- Joins the turbine wheel and compressor wheel of a turbocharger: 170,000 rpm, 1 N m.
- All distances are from the end face at the turbine wheel.
- Turbine wheel: an 11.6 mm face with a 6 mm pilot, 1.5 mm long, to be joined for good. It runs in 830 °C gas.
- Oil seal: a split ring, 2 mm wide and 0.8 mm thick radially, sprung into a fixed 12 mm bore that runs from 1.5 to 5.5 mm.
- Journal bearing: 8.00 mm bore, lands at 12 to 18.5 and 38 to 44.5 mm; wants 0.03 mm of clearance.
- Thrust collar, sleeve and compressor wheel: bores of 5.04, 5.04 and 5.00 mm, stacked from 44.97 to 87.03 mm and clamped by an M5 nut, 6.2 mm high. The collar's bore has a 0.3 mm chamfer at its 44.97 mm end.
- 20,000 needed a year.

One piece has to be tough at the thread, hard at the journals and weldable at the hot end. 42CrMo4 steel allows all three: it is forged with its thread rolled, quenched and tempered, welded to the wheel, and only then induction hardened at journals and ring groove, and ground there, on the 5.015 mm seat and on the face of the step at 44.97 mm. Grinding last takes out the weld's distortion.

The 11.6 mm head has a socket, 6 mm across and 2.5 mm deep. The wheel's pilot fills 1.5 mm of it, and the hollow left behind holds back heat. The ring groove is 2.1 mm wide, for a 2 mm ring and a grinding wheel.

Journals are 7.97 mm. The shaft then steps down to 5.015 mm, and the step at 44.97 mm takes the nut's clamping force. Torque puts 16 × 1,000 / (π × 5.015³) = 40 MPa on this thinner part. A 0.8 mm fillet eases the change from journal to head.

The model, in FreeCAD:

```python
"""Shaft."""

import math

import FreeCAD as App
import Part
from FreeCAD import Vector

EDGE = 0.3
THRUST_Z = 30
AXIAL_PLAY = 0.06
QUILL_FIT = 5.015
JOURNAL_D, QUILL_D, QUILL_ROUND, SHAFT_HEAD_D, SHAFT_HEAD_L, WELD_Z, SHAFT_L, THREAD_L = 8, 5, 0.2, 11.6, 9, -17, 95, 10
WELD_PILOT_D = 6
WELD_SOCKET_L = 2.5
INNER_FILM = 0.03
COLLAR_T = 2
ROOT_R = 0.8
HOT_GROOVE = (2.1, 1)
HOT_RING_Z = 2.5
COLLAR_Z = THRUST_Z - COLLAR_T - AXIAL_PLAY / 2


def groove(r, z, width, depth):
    outer = Part.makeCylinder(r + 1, width, Vector(0, 0, z))
    return outer.cut(Part.makeCylinder(r - depth, width, Vector(0, 0, z)))


def line(*points):
    return Part.makePolygon([Vector(r, 0, z) for r, z in points]).Edges


def root(r, z, radius):
    """Quarter arc from the cylinder of radius r down onto the shoulder at z."""
    k = radius * (1 - math.sqrt(0.5))
    arc = Part.Arc(Vector(r, 0, z + radius), Vector(r + k, 0, z + k), Vector(r + radius, 0, z))
    return [arc.toShape()]


# An outline of (radius, z) revolved about z.
quill_r = QUILL_FIT / 2
journal_r = (JOURNAL_D - INNER_FILM) / 2
shoulder_z = COLLAR_Z - WELD_Z
outline = Part.Wire(
    line(
        (0, WELD_SOCKET_L),
        (0, SHAFT_L),
        (QUILL_D / 2 - 0.5, SHAFT_L),
        (QUILL_D / 2, SHAFT_L - 0.5),
        (QUILL_D / 2, SHAFT_L - THREAD_L),
        (quill_r, SHAFT_L - THREAD_L - 1),
        (quill_r, shoulder_z + QUILL_ROUND),
    )
    + root(quill_r, shoulder_z, QUILL_ROUND)
    + line(
        (quill_r + QUILL_ROUND, shoulder_z),
        (journal_r, shoulder_z),
        (journal_r, SHAFT_HEAD_L + ROOT_R),
    )
    + root(journal_r, SHAFT_HEAD_L, ROOT_R)
    + line(
        (journal_r + ROOT_R, SHAFT_HEAD_L),
        (SHAFT_HEAD_D / 2, SHAFT_HEAD_L),
        (SHAFT_HEAD_D / 2, 0),
        (WELD_PILOT_D / 2 + EDGE, 0),
        (WELD_PILOT_D / 2, EDGE),
        (WELD_PILOT_D / 2, WELD_SOCKET_L),
        (0, WELD_SOCKET_L),
    )
)
shaft = Part.Face(outline).revolve(Vector(0, 0, 0), Vector(0, 0, 1), 360)

result = shaft.cut(groove(SHAFT_HEAD_D / 2, HOT_RING_Z, *HOT_GROOVE))
Part.show(result)
```
